Each leg of a folding chair ends in a coated steel tube, 19.2 mm across with a 1.2 mm wall, that must not mark or slip on a hall floor. The front legs meet the floor at 57° and the rear ones at 63°, and in both cases the floor must lie 14 mm below a point on the tube's axis 2 mm above its end. A loose steel washer, 18.6 mm across and 1.65 mm thick, sits against the tube's end. The load is up to 620 N a leg. The part must stay on when the chair is dragged or stands in wet grass, and 800,000 are needed a year.

Two leg angles and one height suit a ball: with a 14 mm radius about the given point, the floor is at the right distance at either angle, and one cap serves all four legs.

I mould it in TPE, soft enough to spare floors and stretch over the tube. The bore is 18.7 mm, half a millimetre under the coated tube, and eight ribs 0.3 mm high add grip. A lead-in at the mouth starts the tube.

The bare tube end would press with 620/67 = 9 MPa and could cut through. The washer rests on a ledge round a 12 mm well and spreads the load to 620/159 = 3.9 MPa. At the centre, 4.5 mm of sole remains under the well. The mould parts at the ball's equator, and a core pin forms the bore.

CAD program (OpenSCAD, mm):

```openscad
// Foot.

$fn = 96;
eps = 0.01;

FOOT_R = 14;
FOOT_MOUTH_R = 11.5;
FOOT_HEIGHT = 20;
FOOT_BORE = 18.7;
FOOT_SOLE = 4.5;
FOOT_WELL = 12;
TUBE_END = 2;  // the tube ends below the centre
FOOT_WASHER_T = 1.65;
// ribs along the bore that grip the tube
FOOT_RIBS = 8;
FOOT_RIB_H = 0.3;
FOOT_RIB_R = 1;
RIM_FILLET = 0.8;

bore = FOOT_BORE / 2;
floor_z = -TUBE_END - FOOT_WASHER_T;

// the side is an arc that leaves the ball upright, rounded into the rim
inset = FOOT_R - FOOT_MOUTH_R;
side_r = (inset^2 + FOOT_HEIGHT^2) / (2 * inset);
side_x = FOOT_R - side_r;
rim_z = FOOT_HEIGHT - RIM_FILLET;
rim_dx = sqrt((side_r - RIM_FILLET)^2 - rim_z^2);
side_angle = atan2(rim_z, rim_dx);

// the well is a spherical bowl, level at its bottom
well_z = FOOT_SOLE - FOOT_R;
well_depth = floor_z - well_z;
well_r = ((FOOT_WELL / 2)^2 + well_depth^2) / (2 * well_depth);
well_angle = asin(FOOT_WELL / 2 / well_r);

// points of an arc from angle a to angle b, without the first one
function arc(centre, r, a, b, n = 24) = [
    for (i = [1 : n])
        let (t = (a * (n - i) + b * i) / n)
            centre + r * [cos(t), sin(t)]
];

module foot() {
    rotate_extrude()
        polygon(concat(
            [[0, -FOOT_R]],
            arc([0, 0], FOOT_R, -90, 0),
            arc([side_x, 0], side_r, 0, side_angle),
            arc([side_x + rim_dx, rim_z], RIM_FILLET, side_angle, 90),
            [
                [bore + 0.6, FOOT_HEIGHT],
                [bore, FOOT_HEIGHT - 2],
                [bore, floor_z],
                [FOOT_WELL / 2, floor_z]
            ],
            arc([0, well_z + well_r], well_r, well_angle - 90, -90)
        ));
}

module rib() {
    chamfer = FOOT_RIB_R / 2;
    rotate_extrude()
        polygon([
            [0, -eps],
            [FOOT_RIB_R, -eps],
            [FOOT_RIB_R, FOOT_HEIGHT - chamfer],
            [FOOT_RIB_R - chamfer, FOOT_HEIGHT],
            [0, FOOT_HEIGHT]
        ]);
}

module ribs() {
    for (i = [0 : FOOT_RIBS - 1])
        rotate([0, 0, (i + 0.5) * 360 / FOOT_RIBS])
            translate([bore - FOOT_RIB_H + FOOT_RIB_R, 0, floor_z])
                rib();
}

union() {
    foot();
    ribs();
}
```
